Between doses this closure seals the downward jet of a reagent dispenser, and it must stay attached when pulled off and hang clear of the jet. From the jet's tip, the tube is 4.5 mm outside and free for 13.2 mm upward; the anchor is a level cone 35.2 mm higher, narrowing from 10.7 mm at 79.8 mm behind the jet to 7 mm at 70.8 mm, inside an arm open below, 16 mm wide, with end walls at 69.9 and 80.4 mm. Fingers should need no more than about 15 N to put it on; it meets dilute acids, alkalis, bleach and ethanol and a 121 °C autoclave, in a quantity of 15,000 a year.

Cap, strap and eye are one PP moulding, so there is nothing to join and nothing to lose. PP also flexes repeatedly in thin section.

The bore tapers by 0.1 mm in diameter per millimetre. It is pushed on until it holds, with 0.1 mm of press at the tube's tip, and comes free after about 1 mm. The forces, estimated at 12 N off and 15 N on, are to be tested. A 14 mm flange and 24 fine grooves give the fingers a hold.

The strap is 2.5 mm wide and moulded in its curve. It thins from 0.9 to 0.35 mm, so that the loose cap's own weight bends it away from the jet, and thickens again to 0.9 mm at the eye. The eye's 10 mm hole sits loosely on the cone between the arm's walls. The mould's parting follows the strap, and a side core forms the eye.

The part in CadQuery (millimetres):

```python
"""Stopper cap, as it sits on the tube: the origin is the centre of its mouth, 4.6 above the jet's tip; z points up, x back toward the anchor."""

from math import hypot, radians, tan
import cadquery as cq

DRAFT = 0.8
EYE_D = 10
TUBE_D = 4.5
REACH = 126.5
TIP_DROP = 35.2
CAP_DROP, CAP_H, CAP_D, CAP_FLANGE_D, CAP_RIBS = 30.6, 13.6, 7.8, 14, 24
CAP_TAPER, CAP_PRESS = 0.1, 0.05
STRAP_W, STRAP_T = 2.5, 0.9
STRAP_THIN = 0.35  # moulded in its curve, so thinned until the loose cap hangs 20 clear of the jet
STRAP_PATH = [(6, -0.7), (31, 0.6), (71.3, 20.6), (74.3, 26), (78.7, 38)]  # from the cap's mouth


def turn(profile):
    """Revolves (radius, height) points about the z axis; a third number rounds that corner."""
    points = [point[:2] for point in profile]
    section = cq.Sketch().polygon(points + points[:1])
    for r, z, corner in (point for point in profile if len(point) == 3):
        section = section.reset().vertices(cq.selectors.NearestToPointSelector((r, z, 0))).fillet(corner)
    return cq.Workplane("XZ").placeSketch(section.reset()).revolve(360, (0, 0, 0), (0, 1, 0))


def strap_line():
    a, b, c, d, e = [cq.Vector(*point) for point in STRAP_PATH]
    straight = cq.Edge.makeLine(a, b)
    sag = cq.Edge.makeTangentArc(b, straight.tangentAt(1), c)
    rise = cq.Edge.makeTangentArc(c, sag.tangentAt(1), d)
    eye = cq.Edge.makeLine(d, d + rise.tangentAt(1) * (e - d).Length)
    return straight, sag, rise, eye


def strap_side():
    """The strap seen from its edge: it thins from the cap on, and is thick again at the eye."""
    straight, sag, rise, eye = strap_line()

    def beside(edge, at, offset):
        point, along = edge.positionAt(at), edge.tangentAt(at)
        return (point.x - along.y * offset, point.y + along.x * offset)

    thick, thin = STRAP_T / 2, STRAP_THIN / 2
    return (
        cq.Workplane("XZ")
        .moveTo(*beside(straight, 0, -thick))
        .lineTo(*beside(straight, 1, -thin))
        .threePointArc(beside(sag, 0.5, -thin), beside(sag, 1, -thin))
        .lineTo(*beside(rise, 1, -thick))
        .lineTo(*beside(eye, 1, -thick))
        .lineTo(*beside(eye, 1, thick))
        .lineTo(*beside(rise, 1, thick))
        .lineTo(*beside(sag, 1, thin))
        .threePointArc(beside(sag, 0.5, thin), beside(sag, 0, thin))
        .lineTo(*beside(straight, 0, thick))
        .close()
        .extrude(EYE_D, both=True)
    )


r, rim, bore, seat = CAP_D / 2, CAP_FLANGE_D / 2, TUBE_D / 2 - CAP_PRESS, CAP_DROP - TIP_DROP

strap = (
    cq.Workplane("YZ", origin=(STRAP_PATH[0][0], 0, CAP_DROP / 2 - 2))
    .rect(STRAP_W, CAP_DROP)
    .extrude(REACH)
)
eye = cq.Workplane("YZ", origin=(STRAP_PATH[0][0], 0, CAP_DROP))  # the eye on the anchor's cone
strap = (
    strap.union(eye.circle(EYE_D / 2 + 1.5).extrude(REACH))
    .cut(eye.circle(EYE_D / 2).extrude(REACH))
    .intersect(strap_side())
)

root = (
    cq.Workplane("XY", origin=(0, 0, -1.25))
    .polyline([(5.5, -3.5), (10, -STRAP_W / 2 + 0.1), (10, STRAP_W / 2 - 0.1), (5.5, 3.5)])
    .close()
    .extrude(1.1)
)

plug = turn([(0, -CAP_H), (r - 0.25, -CAP_H, 1), (r, -3.4, 1), (rim - 1.3, -1.4), (rim, -1.4, 0.5), (rim, 0, 0.5), (rim - 1.4, 0),
             (bore + 0.7, -1.4), (bore - (seat + 1.9) * CAP_TAPER / 2, -1.9), (bore - (seat + CAP_H - 1.5) * CAP_TAPER / 2, 1.5 - CAP_H, 0.6), (0, 1.5 - CAP_H)])  # a taper, pushed on until it holds

groove_end = 0.4 + 2 * CAP_H * tan(radians(DRAFT))
groove = (
    cq.Workplane("XY", origin=(0, 0, -4))
    .polygon(4, hypot(0.4, 0.4))
    .workplane(offset=-CAP_H)
    .polygon(4, hypot(groove_end, groove_end))
    .loft(ruled=True)
    .val()
)
grooves = (
    cq.Workplane("XY")
    .polarArray(r + 0.05, 0, 360, CAP_RIBS)
    .eachpoint(lambda location: groove.moved(location))
)

cap = strap.union(root).union(plug).cut(grooves)

result = cap
```
